A servo motor's front bearing must not shift when the shaft is pushed or pulled with 284 N. I need the piece that grips its outer ring from behind.

Take the ring's rear face as zero, with distances running rearward. The ring is 47 mm outside, and its side face starts at about 41 mm. The flange round it has ribs and screw bosses whose faces lie at -0.15 mm. Four M3 screws come through the flange from the front, on a 58 mm circle at 90° spacing, and end at 3 mm. Nothing else is there to hold them. The shaft's collar, 27 mm across, turns inside.

There is room out to 76 mm across and back to 4.4 mm, where the potted winding begins. The place is dry but warm. Yearly need: 12,000.

The screws need a thread and the ring needs a firm push, so one flat steel ring does both. It is pierced and blanked, tapped in a jig and zinc plated.

It is 66 mm outside, which covers the screws. The 41 mm bore lets it bear on the outer ring alone and clears the turning collar by 7 mm all round. At 3 mm thick it gives each M3 six turns of thread and ends flush with the screw tips.

The 0.15 mm step makes it a spring. As the screws tighten, the plate rests on the bearing near 23 mm radius and tips until its rim meets the flange near 33 mm. That slope of 0.15 / 10 puts about 210,000 × 0.015 × 1.5 / 20.5 = 230 MPa on the edge of the bore. Mild steel would be at its yield of 235 MPa, so I use C45.

The model, in CadQuery:

```python
"""Bearing retainer."""

import cadquery as cq

CARRIER_SCREW_R = 29
RETAINER_D = 66
RETAINER_BORE = 41
RETAINER_T = 3

result = (
    cq.Workplane("XY")
    .circle(RETAINER_D / 2)
    .circle(RETAINER_BORE / 2)
    .extrude(RETAINER_T)
    .faces(">Z")
    .workplane(origin=(0, 0, RETAINER_T))
    .polarArray(CARRIER_SCREW_R, 45, 360, 4)
    .hole(3)
)
```
